- Carries the touch screen and buttons of a palletizing robot, on a 45° slope of its cabinet. Gloved hands hit the emergency stop with up to 250 N.
- Datum: the panel's middle; x runs down the slope.
- Room: 310 mm down the slope, 400 mm across.
- Held by eight M5 screws at (±134, 0), (0, ±174) and (±134, ±174), on a foam seal that reaches out to 284 x 364 mm.
- Screen: its body, 156 x 236 mm, passes through at x = -30. Its rim, 180 x 260 mm, lies on top, with M4 screws from behind at x = -115 and 55, y = ±125.
- Five standard 22 mm controls at x = 100, y = -124 (emergency stop), -45, 10, 65 and 120.
- 100 a year.

A blow on the emergency stop is the load that counts. The button lies between two screws, 50 mm from one and 124 from the other, so 250 N bends the strip beside the screen with 250 x 50 x 124 / 174 = 8.9 N m. At 4 mm thickness, and less the button's hole, the strip has about 200 mm³: 44 MPa, well within 5052-H32. Aluminium also doesn't rust where the coating is scratched.

The plate is 292 x 372 mm, so it covers the seal by 4 mm all round, and its corners have an 8 mm radius.

The laser cuts every opening: 157 x 237 mm for the screen's body, half a millimetre free on each side, and Ø22.3 for the controls. About 40 mm of plate stays between the screen's opening and those of the buttons. The small holes are all plain, as the screws find their threads elsewhere.

CAD program (CadQuery, mm):

```python
"""Operator panel."""

import cadquery as cq

CLEAR = {3: 3.4, 4: 4.5, 5: 5.5, 6: 6.6, 8: 9, 10: 11, 12: 13.5}
PANEL_HOLE = 22.3
PANEL_L = 292
PANEL_W = 372
PANEL_T = 4
PANEL_SCREW = (134, 174)
SCREEN_X, SCREEN_L, SCREEN_W, SCREEN_RIM = -30, 180, 260, 12
BUTTON_X, BUTTON_Y = 100, (-124, -45, 10, 65, 120)  # emergency stop; start, pause, reset and brake release

PANEL_SPOTS = [(x * PANEL_SCREW[0], y * PANEL_SCREW[1]) for x in (-1, 0, 1) for y in (-1, 0, 1) if x or y]


def make_operator_panel():
    x, y = SCREEN_L / 2 - SCREEN_RIM + 0.5, SCREEN_W / 2 - SCREEN_RIM + 0.5
    window = (
        cq.Workplane("XY")
        .center(SCREEN_X, 0)
        .rect(2 * x, 2 * y)
        .extrude(PANEL_T)
        .edges("|Z")
        .fillet(1)
    )
    return (
        cq.Workplane("XY")
        .rect(PANEL_L, PANEL_W)
        .extrude(PANEL_T)
        .edges("|Z")
        .fillet(8)
        .cut(window)
        .faces(">Z")
        .workplane(origin=(0, 0, PANEL_T))
        .pushPoints(PANEL_SPOTS)
        .hole(CLEAR[5])
        .pushPoints([(BUTTON_X, y) for y in BUTTON_Y])
        .hole(PANEL_HOLE)
        .center(SCREEN_X, 0)
        .rarray(SCREEN_L - 10, SCREEN_W - 10, 2, 2)
        .hole(CLEAR[4])
    )


result = make_operator_panel()
```
